A rod antenna for a service radio stands upright against a truck's steel side wall. Its foot is bolted. Two clips higher up keep the rod from being pulled or shaken away from the wall.
- The rod is Ø12 mm, with its axis 6.5 mm from the wall.
- For each clip the wall has two M5 threads, 36 mm behind the rod's axis and 32 mm above and below the clip's middle.
- The wall ends 49 mm behind the rod's axis.
- The two clips' middles are 167 mm apart in height.
- The clip must not screen the radio's field.
- The rod weighs 60 g; the rest of the load is a hand that catches it.
- Indoors, 5 to 40 °C; 400 clips a year.

A metal clip would sit in the antenna's field, so this one is plastic. At 400 a year a mould isn't worth its price, and PA12 sintered from powder is tough enough to give when a hand catches the rod.

The clip is a strip 1.9 mm thick, shaped like a Z. Its foot lies on the wall and takes the two M5 screws in 5.5 mm holes. A riser stands 6 mm behind the rod, and the crown passes over it with its inner face 12.5 mm from the wall, just where the rod's far side is. The crown ends 3 mm beyond the rod in front and is open there, so the clip goes on from outside after the rod is bolted.

The bends have a 1.9 mm radius inside, so they don't start a crack. The clip is 98 mm tall, and its foot stops 2 mm short of the wall's edge.

CAD program (build123d, mm):

```python
"""Antenna clip."""

from build123d import *

T2 = 1.9
CLEAR = {3: 3.4, 4: 4.5, 5: 5.5, 6: 6.6, 8: 9, 10: 11, 12: 13.5, 16: 17.5, 20: 22}
BODY_BACK = 590
ANTENNA_Y = 541
ANTENNA_D = 12
CLIP_H = 98
CLIP_SCREW_Y = 577
CLIP_SCREWS = (-32, 32)


def outline(corners):
    """A sketch through corners (u, v), rounded where one is (u, v, radius)."""
    with BuildSketch() as sketch:
        Polygon(*[c[:2] for c in corners], align=None)
        for corner in corners:
            if len(corner) > 2:
                fillet(sketch.vertices().sort_by_distance((*corner[:2], 0))[0], corner[2])
    return sketch.sketch


def folded(line, thickness, radius):
    """The section of a folded strip: line is its outer face and the material lies to the left of it; radius is inside each bend that doesn't give its own."""
    points, insides = [Vector(p[:2]) for p in line], [(*p, radius)[2] for p in line]
    ways = [(b - a).normalized() for a, b in zip(points, points[1:])]
    face, back = [], []
    for point, inside, before, after in zip(points, insides, ways[:1] + ways, ways + ways[-1:]):
        inner = point + (before + after).rotate(Axis.Z, 90) * (thickness / (1 + before.dot(after)))
        turn = before.cross(after).Z
        radii = [(), ()] if abs(turn) < 1e-6 else [(inside + thickness,), (inside,)][::1 if turn > 0 else -1]
        face.append((point.X, point.Y, *radii[0]))
        back.append((inner.X, inner.Y, *radii[1]))
    return outline(face + back[::-1])


def on(plane, points):
    return [plane.location * Pos(p[0], p[1]) for p in points]


def holes(places, diameter, depth=None):
    with Locations(*places):
        Hole(diameter / 2, depth)


crown, step = ANTENNA_D + 0.5 + T2, ANTENNA_D / 2 + T2 + 6
with BuildPart() as clip:
    extrude(folded([(crown, -9), (crown, step), (T2, step), (T2, BODY_BACK - 2 - ANTENNA_Y)], T2, T2), CLIP_H / 2, both=True)
    holes(on(Plane.YZ, [(CLIP_SCREW_Y - ANTENNA_Y, z) for z in CLIP_SCREWS]), CLEAR[5])

result = clip.part
```
